A 330 g toy quadcopter may meet a wall at 1 m/s, and in level flight this piece has to touch before the propeller, for any wall facing within 45 degrees of its arm. Measured from the rotor's axis, with heights from the shells' seam, the propeller sweeps 97 mm above 37 mm; the arm's end offers two pockets 5.4 mm wide at (10.8, ±11.8), turned 32.6 degrees outward and open at their outer ends, with floors at 7 mm, a deck inboard at 12 mm and a pilot for a 1.7 mm screw in each; and an upright rib 5.5 mm wide crosses the guard's level between 102.4 and 107 mm out, with a barb overhanging from 13.4 mm. Owners replace it with a screwdriver, and production needs 400,000 a year.

A full ring is not needed for walls within 45 degrees. A rim covers 60 degrees each side; out to 40, a band reaches 111 mm, 14 mm beyond the blades.

Polypropylene suits repeated bending. The band is a 1.2 mm web between a rim 2.6 mm high and an outer lip 2 mm high, which stiffen it without a thick section. Two struts spread at 32.6 degrees to feet in the pockets. Bending is greatest at their roots, so a haunch deepens each strut there to more than 3 mm.

A notch 6.2 mm wide fits round the rib. Its floor is 0.1 mm from the rib's outer face, so an inward blow soon leans on the rib, and the barb above keeps the band from lifting.

The mould parts flat through the band and is gated at mid-arc. I estimate that yielding starts near 6 N, so a square hit at 1 m/s may leave a bend. That is to be tested.

CAD program (CadQuery, mm):

```python
"""Guard."""

import math
import cadquery as cq

CLEAR_D = 1.9
RECESS_D = 3.6
GUARD_Z, GUARD_H, GUARD_WEB = 12, 2.6, 1.2
GUARD_R, GUARD_RIM, GUARD_OUT = 103.4, 2.6, 111
GUARD_TIP, GUARD_TIP_W, GUARD_TIP_ANGLE = (49.5, 86.8), 2, 62
BAND_END = ((79, 68.4), (85.5, 70.4))
STRUT_FOOT, STRUT_ANGLE, STRUT_L, STRUT_W, STRUT_RIB = (10.8, 11.8), 32.6, 88.5, 4.2, 2
STRUT_RIB_START, GUARD_PAD_W, MARK_R = 8, 12, 108.4
FOOT_L, FOOT_W, FOOT_Z = 4.6, 5.2, 7
HAUNCH_Z, HAUNCH_L = 9.4, 36  # under each strut's root
GUARD_NOTCH = (107.1, 6.2)  # floor and width, round the rib
GUARD_LIP, GUARD_LIP_H = 0.9, 2
GUARD_MARKS, RIM_MARKS, RIM_MARK_D = (9, 22, 35), ((102.8, 42), (101.2, 57.5)), 1.4
STRUT_MARKS = (22, 52, 76)
MARK_D, MARK_H = 2.4, 0.2


def slope(degrees):
    return math.tan(math.radians(degrees))


def polar(radius, degrees):
    return (radius * math.cos(math.radians(degrees)), radius * math.sin(math.radians(degrees)))


def level(z, x=0):
    return cq.Workplane("XY", origin=(x, 0, z))


def marks(points, d, tip, root, draft):
    """Bosses along Z: d across at tip, and wider toward root by their draft."""
    length = tip - root
    boss = cq.Solid.makeCone(d / 2 + length * slope(draft), d / 2, length, cq.Vector(0, 0, root))
    return cq.Workplane("XY").pushPoints(points).eachpoint(lambda loc: boss.moved(loc), True)


def bow(inner_end, inner_x, outer_end, outer_x):
    """The outline between two arcs, symmetric about the X axis."""
    (in_x, in_y), (out_x, out_y) = inner_end, outer_end
    return (
        level(GUARD_Z)
        .moveTo(out_x, out_y)
        .threePointArc((outer_x, 0), (out_x, -out_y))
        .lineTo(in_x, -in_y)
        .threePointArc((inner_x, 0), (in_x, in_y))
        .close()
    )


STRUTS = [
    cq.Location(cq.Vector(STRUT_FOOT[0], side * STRUT_FOOT[1], 0), cq.Vector(0, 0, 1), side * STRUT_ANGLE)
    for side in (1, -1)
]


def guard_foot(top):
    """The foot of a guard's strut."""
    sections = []
    for z, more in ((FOOT_Z, 0), (top, 0.1)):
        length, half = FOOT_L + more, FOOT_W / 2 + more
        outline = (
            level(z)
            .moveTo(0, -half)
            .lineTo(length, -half)
            .lineTo(length, half)
            .lineTo(0, half)
            .threePointArc((-half, 0), (0, -half))
            .close()
        )
        sections.append(outline.val())
    return cq.Workplane(obj=cq.Solid.makeLoft(sections, True))


def make_strut():
    """A strut along X, with its foot at the origin."""
    top = GUARD_Z + GUARD_H / 2
    web = level(GUARD_Z).box(STRUT_L, STRUT_W, GUARD_WEB, centered=(False, True, True))
    rib = level(GUARD_Z, STRUT_RIB_START).box(
        STRUT_L - STRUT_RIB_START, STRUT_RIB, GUARD_H, centered=(False, True, True)
    )
    haunch = (
        cq.Workplane("XZ")
        .polyline([(FOOT_L - 1, GUARD_Z), (FOOT_L - 1, HAUNCH_Z), (HAUNCH_L, top - GUARD_H), (HAUNCH_L, GUARD_Z)])
        .close()
        .extrude(STRUT_RIB / 2, both=True)
    )
    return (
        web.union(rib)
        .union(marks([(s, 0) for s in STRUT_MARKS], MARK_D, top + MARK_H, GUARD_Z, 5))
        .union(guard_foot(GUARD_Z + GUARD_WEB / 2))
        .union(haunch)
        .cut(level(GUARD_Z).circle(RECESS_D / 2).extrude(top - GUARD_Z))
        .cut(level(FOOT_Z).circle(CLEAR_D / 2).extrude(top - FOOT_Z))
    )


def make_guard():
    tip_x, tip_y = GUARD_TIP
    step_x, step_y = polar(GUARD_TIP_W, GUARD_TIP_ANGLE)
    outer_tip = (tip_x + step_x, tip_y + step_y)
    top = GUARD_Z + GUARD_H / 2

    def band():
        return bow(BAND_END[0], GUARD_R + 1, BAND_END[1], GUARD_OUT)

    # web of the band
    guard = band().extrude(GUARD_WEB / 2, both=True)

    # round the band's outside
    lip = band().extrude(GUARD_LIP_H / 2, both=True).cut(
        band().offset2D(-GUARD_LIP, "intersection").extrude(GUARD_LIP_H, both=True)
    )
    guard = guard.union(lip)

    # rim, and the pad
    rim = bow(GUARD_TIP, GUARD_R, outer_tip, GUARD_R + GUARD_RIM).extrude(GUARD_H / 2, both=True)
    pad = level(GUARD_Z, GUARD_R + 1).box(
        GUARD_OUT - GUARD_R - 1.4, GUARD_PAD_W, GUARD_H, centered=(False, True, True)
    )
    guard = guard.union(rim).union(pad)

    strut = make_strut().val()
    for place in STRUTS:
        guard = guard.union(cq.Workplane(obj=strut.moved(place)))

    band_marks = [polar(MARK_R, side * angle) for angle in GUARD_MARKS for side in (1, -1)]
    guard = guard.union(marks(band_marks, MARK_D, GUARD_Z + GUARD_WEB / 2 + 2 * MARK_H, GUARD_Z, 5))
    rim_marks = [polar(radius, side * angle) for radius, angle in RIM_MARKS for side in (1, -1)]
    guard = guard.union(marks(rim_marks, RIM_MARK_D, top + MARK_H, GUARD_Z, 5))

    notch = level(FOOT_Z, GUARD_NOTCH[0] - GUARD_RIM).rect(2 * GUARD_RIM, GUARD_NOTCH[1]).extrude(top + 1 - FOOT_Z)
    return guard.cut(notch)


result = make_guard()
```
